When a robot arm has no power, spring-driven bolts lock its joints. To free a trapped person, someone must lift a bolt with a hooked key. Design the piece on the bolt's end that the key catches.

The datum is the flat top of the steel solenoid pot that surrounds the bolt. The bolt's tail, 2.52 mm across, comes up through a 2.9 mm hole. It ends 3.2 mm above the pot when the bolt is dropped, and 5.4 mm when it is withdrawn. Your piece must also end the drop, by landing on the pot.

The spring gives only 0.3 N in the dropped position, so added weight and magnetic pull both count. The key's hook is under 1.2 mm thick and comes from the side, from any direction. There are seven joints to an arm: 14,000 a year.

Because the hook may come from any side, the knob is round: a head on a narrower neck. It is turned from stainless steel 303, which is practically non-magnetic, so the energised pot does not pull it down against the bolt's lift.

The neck is 4 mm across and 1.2 mm high. It covers the pot's 2.9 mm hole by 0.55 mm all round and so stops the drop, and it keeps a gap open under the head even then. The head is 6.5 mm across and 2 mm thick, which gives it an overhang of 1.25 mm. Its edges are chamfered by 0.3 mm, which leaves the hook a flat ledge of 0.95 mm.

Total height is 3.2 mm, flush with the tail's end. The 2.5 mm bore is reamed for a press fit on the tail, so there is no thread or pin to work loose.

It weighs about 64 mm³ x 0.008 = 0.5 g, or 0.005 N, which is nothing beside the spring's 0.3 N.

The part in build123d (millimetres):

```python
"""Release knob. Lifts the brake bolt by hand when there is no power; its neck ends the bolt's drop on the pot."""

import math
from types import SimpleNamespace
from build123d import *

def outline(points):
    """Closed outline for the current sketch. A third number rounds that corner; a list of points is a smooth curve from the point before it."""
    with BuildLine() as line:
        here = points[0][:2]
        for step in [*points[1:], points[0]]:
            to = step[-1] if isinstance(step, list) else step[:2]
            if isinstance(step, list):
                Spline(here, *step)
            elif math.dist(here, to) > 1e-6:
                Line(here, to)
            here = to
    face = Face(line.wire())
    for x, y, r in (p for p in points if not isinstance(p, list) and len(p) == 3):
        face = face.fillet_2d(r, [face.vertices().sort_by_distance((x, y, 0))[0]])
    return face if face.normal_at().Z > 0 else -face


def spun(points):
    """Adds to the current part an outline of (radius, height), revolved about Z."""
    revolve(Plane.XZ * outline(points), Axis.Z)


def chamfered(points):
    """An outline in which each corner that has a third number is chamfered by that much."""
    out = []
    for before, p, after in zip([points[-1], *points], points, [*points[1:], points[0]]):
        toward = lambda q: tuple(a + (b - a) * p[2] / math.dist(p[:2], q[:2]) for a, b in zip(p[:2], q[:2]))
        out += [toward(before), toward(after)] if len(p) == 3 else [p]
    return out


BRAKE = SimpleNamespace(r=21.5, nose=5, nose_length=2.6, journal=6, bore=6.5, stroke=2.2, coil=12, height=15, pole=10, shim=0.2, spring=3.5, pocket=4, screws=17, foot=1.5, tail=2.5)
KNOB = SimpleNamespace(d=6.5, t=2, neck=4, gap=1.2, z=BRAKE.height + BRAKE.stroke)      # the release key hooks into the gap under its head


def release_knob_profile():
    k, bore = KNOB, BRAKE.tail / 2
    return chamfered([(bore, 0), (k.neck / 2, 0), (k.neck / 2, k.gap), (k.d / 2, k.gap, 0.3), (k.d / 2, k.gap + k.t, 0.3), (bore, k.gap + k.t)])


with BuildPart() as knob:
    spun(release_knob_profile())

result = knob.part
```
